- Passes water from a removable tank to a pump hose in a mopping robot.
- Datum: the front face of a fixed plastic wall, z 0; the tank comes from +z.
- Wall: 2.2 thick, with a slot open at the top. The slot narrows from 4.4 to 4.05 at the spigot's axis, above a round seat whose bottom lies 2 below the axis.
- Hose: silicone, bore 2.5, outside 4.5, on the −z side.
- Tank: its face stops at z 4.4. It holds a cross-slit silicone valve made for a 3 mm spigot, from z 3.6 to 12.4. The spigot must hold the slit open while the tank is home.
- The tank is slid on and off by hand, which pushes the spigot toward −z and later pulls it back.
- Clean water, with a little floor cleaner.
- Needed: 120,000 a year.

Water, cleaner and a rubbing valve suggest acetal, injection moulded and parted through the axis.

Two 7 mm collars, each 1 mm thick, straddle the wall. Between them the neck is 4.1 mm, so the spigot presses in from above without a fastener. The slot is 4.05 mm wide at the axis, which gives a squeeze of 0.05 mm; a neck of 4.04 mm would be 0.01 mm loose and not gripped. When the tank is pushed home, the rear collar takes the thrust; the front one takes the pull.

The tank's side is a plain 3 mm tube that ends at z 14, 9.6 mm past the tank's face. Its last millimetre tapers to 2 mm, to part the slits without cutting them. The full 3 mm reaches z 13, 0.6 mm past the valve's inner end, and so holds the slit open. A tube that ended at z 11 would stop 1.4 mm short of the valve's inner end, and couldn't be relied on to do so. On the hose's side a barb of 3.3 mm stretches the 2.5 mm bore.

The 1.4 mm bore is formed by two core pins that meet inside, as one pin of 20 mm, the part's length, would bend more easily. It leaves 0.8 mm of wall in the 3 mm tube.

CAD program (CadQuery, mm):

```python
"""Water spigot."""

import cadquery as cq

BARB_D = 3
SPIGOT_BORE = 1.4

# the wall's slot grips the neck; the tube runs right through the valve
result = (
    cq.Workplane("XZ")
    .polyline([
        (SPIGOT_BORE / 2, -6),
        (BARB_D / 2 - 0.25, -6),
        (BARB_D / 2 + 0.15, -4.7),
        (BARB_D / 2, -4.4),
        (BARB_D / 2, -1),
        (3.5, -1),
        (3.5, 0),
        (2.05, 0),
        (2.05, 2.2),
        (3.5, 2.2),
        (3.5, 3.2),
        (1.5, 3.2),
        (1.5, 13),
        (1, 14),
        (SPIGOT_BORE / 2, 14),
    ])
    .close()
    .revolve(360, (0, 0, 0), (0, 1, 0))
)
```
